- Stops a 3.0 mm fibre cable from kinking where it leaves a metal plug; it should not bend tighter than 30 mm. Datum: the plug's rear face; lengths run back.
- Plug: rear wall 1.05 thick with a 6.4 mm round opening. In front of it is a slot 1.5 long, 9.0 wide and 8.4 high. Both split on the cable's axis and close over the boot.
- Inside the boot: a brass ring, 5.1 across from 2.0 ahead of the datum to 3.0 behind, then stepping down to 3.6 and ending at 7.5.
- A pull handle crosses under the cable from 35.5 on.
- Side pulls come from any direction.
- It is pushed on over the ring by hand, from the cable's side.
- 0 to 70 °C; 100,000 a year.

The boot should be stiff at the plug and soft at its tip, so it tapers from 6.6 to 4.3 mm across and ends 35.2 mm out, just short of the handle. The brass ring keeps the first 7.5 mm straight, which leaves 27.7 mm to bend. Along that length a 30 mm radius allows a turn of 27.7 / 30 rad, or 53 degrees. Pulled aside more steeply, the bare cable past the tip can bend tighter. How evenly it bends is to be tested.

Black TPE is injection moulded round a tapered core pin. Eleven pairs of 0.5 mm slots, each crossed to the next, let it bend any way and leave webs 2 mm wide. All of them open along the mould's pull, so they need no slides.

A 7.8 mm flange sits in the slot and can't pass the 6.4 mm opening, which also squeezes the 6.6 mm body. The bore fits the ring's wide part and narrows to 2.8 mm at the tip, to grip the 3.0 mm jacket.

The part in FreeCAD (millimetres):

```python
"""Boot. The cable's axis is x; the plug's rear face is at x = -67.8, and back is toward -x."""

import FreeCAD as App
import Part
from FreeCAD import Vector

PLAY = 0.1
CABLE_D = 3
FLANGE_X = -64.3
SPIGOT_D = 4.4
SPIGOT_L = 6.5
SPIGOT_END = FLANGE_X - SPIGOT_L
RING_T = 0.35
RING_R = SPIGOT_D / 2 + RING_T
BOOT_D, BOOT_TIP_D, BOOT_WAIST, BOOT_END = 6.6, 4.3, -73, -103
BOOT_X, BOOT_FLANGE_D, BOOT_FLANGE_T = -65.4, 7.8, 1.2
BOOT_BORE = [(BOOT_END, CABLE_D / 2 - PLAY), (-81, CABLE_D / 2 + 0.3), (SPIGOT_END, RING_R - 0.03), (BOOT_X, RING_R + 0.04)]
BOOT_SLOTS, SLOT_W, SLOT_WEB = (-77.5, -82.5, -87.5, -92, -96, -99.5), 0.5, 2

neck = BOOT_X - BOOT_FLANGE_T
between = [(a + b) / 2 for a, b in zip(BOOT_SLOTS, BOOT_SLOTS[1:])]
profile = [(BOOT_X, BOOT_FLANGE_D / 2), (neck, BOOT_FLANGE_D / 2), (neck, BOOT_D / 2), (BOOT_WAIST, BOOT_D / 2),
           (BOOT_END, BOOT_TIP_D / 2), *BOOT_BORE]
points = [Vector(x, r, 0) for x, r in profile]
boot = Part.Face(Part.makePolygon(points + points[:1])).revolve(Vector(0, 0, 0), Vector(1, 0, 0), 360)

# Slots in crossed pairs let it bend
slots = []
for angle, places in ((0, BOOT_SLOTS), (90, between)):
    for x in places:
        for z in (-SLOT_WEB / 2 - BOOT_D, SLOT_WEB / 2):
            slot = Part.makeBox(SLOT_W, 2 * BOOT_D, BOOT_D, Vector(x - SLOT_W / 2, -BOOT_D, z))
            slot.rotate(Vector(0, 0, 0), Vector(1, 0, 0), angle)
            slots.append(slot)
boot = boot.cut(slots).removeSplitter()

result = boot
Part.show(result)
```
